The collar closes the motor's lower end, holds the shaft's main bearings and carries the steering unit below. 150 a year.

Above: an aluminium housing with a 150 mm bore and six M6 threads on 82 mm radius, at 45, 90, 135, 225, 270 and 315 degrees from the right. The winding starts 44 mm above the housing's underside.

Inside: two angular bearings, 62 mm outside and 32 mm high together, with a 1 mm shim on top. A retainer with a 95.9 mm rim closes them from below by four M5 screws on 40 mm radius.

Below: a 7.5 mm flange with a 141 mm hole, then the gear lid, whose 140 mm bore must be centred on the shaft. On the lid stands a drive block, 34 mm high, ending 82 mm left of the axis. The motor's body reaches 84 mm left.

Loads: 207 N m of bending and 100 N m of twist. Wood dust, IP55, about 50 K warmer than the hall. Height adds to the head's overhang.

One turned piece lines up motor, bearings and steering unit. It is C45, because an aluminium seat would open by 62 x 0.000011 x 50 = 0.03 mm against the bearings when warm.

The 62 mm seat is 33 mm deep, for the pair and its shim, under a lip with a 56 mm hole. The upper spigot, 149.98 mm, centres in the housing and carries an O-ring. The lower one, 139.9 mm, is 14 mm long: it passes the flange and enters the lid by 6.5 mm.

The 180 mm body is 32 mm high. With the flange that lifts the motor 39.5 mm above the lid, 5.5 mm clear of the drive block that reaches under it. A flat 77 mm from the axis stays 5 mm off the block; the full round would run into it.

Six M6 screws pass right through. The worst takes 207/(4 x 0.058) = 0.9 kN under a push to the left, and 1.0 kN under a diagonal one.

CAD program (build123d, mm):

```python
"""Collar."""

import math
from build123d import *

DOWN = (Align.CENTER, Align.CENTER, Align.MAX)
CUT = Mode.SUBTRACT


def polar(radius, *angles):
    return [(radius * math.cos(math.radians(a)), radius * math.sin(math.radians(a))) for a in angles]


def ring_of(radius, count, first=0):
    return polar(radius, *[first + k * 360 / count for k in range(count)])


EDGE = 0.5
SNUG = 0.02
PLAY = 0.1
G18, G14 = 9.73, 13.16  # pipe threads G1/8 and G1/4
PITCH = {3: 0.5, 4: 0.7, 5: 0.8, 6: 1, 8: 1.25, 10: 1.5, 16: 1.5, 20: 1.5, G18: 0.907, G14: 1.337}
CORE = {3: 2.5, 4: 3.3, 5: 4.2, 6: 5, 8: 6.8, 10: 8.5, 16: 14.5, 20: 18.5, G18: 8.8, G14: 11.8}
CLEAR = {3: 3.4, 4: 4.5, 5: 5.5, 6: 6.6, 8: 9}
GROOVE_W = 4
GROOVE_DEEP = 2.4
B7206 = (30, 62, 16)
SPINDLE_SHIM = (50, 62, 1)
COLLAR_H = 32
STATOR_D = 150
COLLAR_SCREWS = polar(82, 45, 90, 135, 225, 270, 315)
DEEP = {3: 7, 4: 9, 5: 12, 6: 18, 8: 18, 10: 20, G18: 8.5, G14: 12.5}  # depth of blind threads
SPIGOT_H = 10
COLLAR_D, CENTRING_D, CENTRING_H, FLAT_X, PAIR_AT, RETAINER_D = 180, 140, 14, -77, -12, 96  # spigots and bores
PAIR_TOP = PAIR_AT + 2 * B7206[2]
COLLAR_OUT = [(CENTRING_D - PLAY, -COLLAR_H), (COLLAR_D, 0), (STATOR_D - SNUG, SPIGOT_H, 1), (80, PAIR_TOP + 6)]
COLLAR_IN = [(RETAINER_D, PAIR_AT), (B7206[1], PAIR_TOP + SPINDLE_SHIM[2]), (56, PAIR_TOP + 6)]
COLLAR_GROOVE = (STATOR_D - 2 * GROOVE_DEEP, 3, GROOVE_W)
RETAINER_SCREWS = ring_of(40, 4, 45)


def contour(steps, z=0, way=1):
    """Radii and heights along a row of (diameter, upper end[, chamfer[, its length]]); way is -1 in a bore."""
    points, sizes = [], [None, *[s[0] for s in steps], None]
    for (d, top, *own), below, above in zip(steps, sizes, sizes[2:]):
        r, edge, lead = d / 2, (own or [EDGE])[0], (own or [EDGE])[-1]
        low, high = (d and (other is None or way * (d - other) >= 2 * edge) for other in (below, above))
        points += [(r - way * edge, z), (r, z + lead)] if low else [(r, z)]
        points += [(r, top - lead), (r - way * edge, top)] if high else [(r, top)]
        z = top
    return points


def turned(outside, inside=None, start=0, grooves=(), recesses=()):
    """A body of revolution, with grooves outside and recesses in its bore."""
    with BuildPart() as body:
        with BuildSketch(Plane.XZ):
            Polygon(*contour(outside, start), *contour(inside or [(0, outside[-1][1])], start, -1)[::-1], align=None)
            for d, z, width, side in [(*g, Align.MIN) for g in grooves] + [(*g, Align.MAX) for g in recesses]:
                with Locations((d / 2, z)):
                    Rectangle(8, width, align=(side, Align.MIN), mode=CUT)
        revolve(axis=Axis.Z)
    return body.part


def above(points, z):
    return [Pos(x, y, z) for x, y in points]


def below(points, z):
    return [Pos(x, y, z) * Rot(180, 0, 0) for x, y in points]


def holes(places, d, depth):
    with Locations(*places):
        Cylinder(d / 2, depth, align=DOWN, mode=CUT)


def tapped(places, size):
    holes(places, size, DEEP[size])
    holes(places, CORE[size], DEEP[size] + 3 * PITCH[size])


with BuildPart() as collar:
    add(turned(COLLAR_OUT, COLLAR_IN, -COLLAR_H - CENTRING_H, [COLLAR_GROOVE]))
    split(bisect_by=Plane.YZ.offset(FLAT_X))
    holes(above(COLLAR_SCREWS, 0), CLEAR[6], COLLAR_H)
    tapped(below(RETAINER_SCREWS, PAIR_AT), 5)

result = collar.part
```
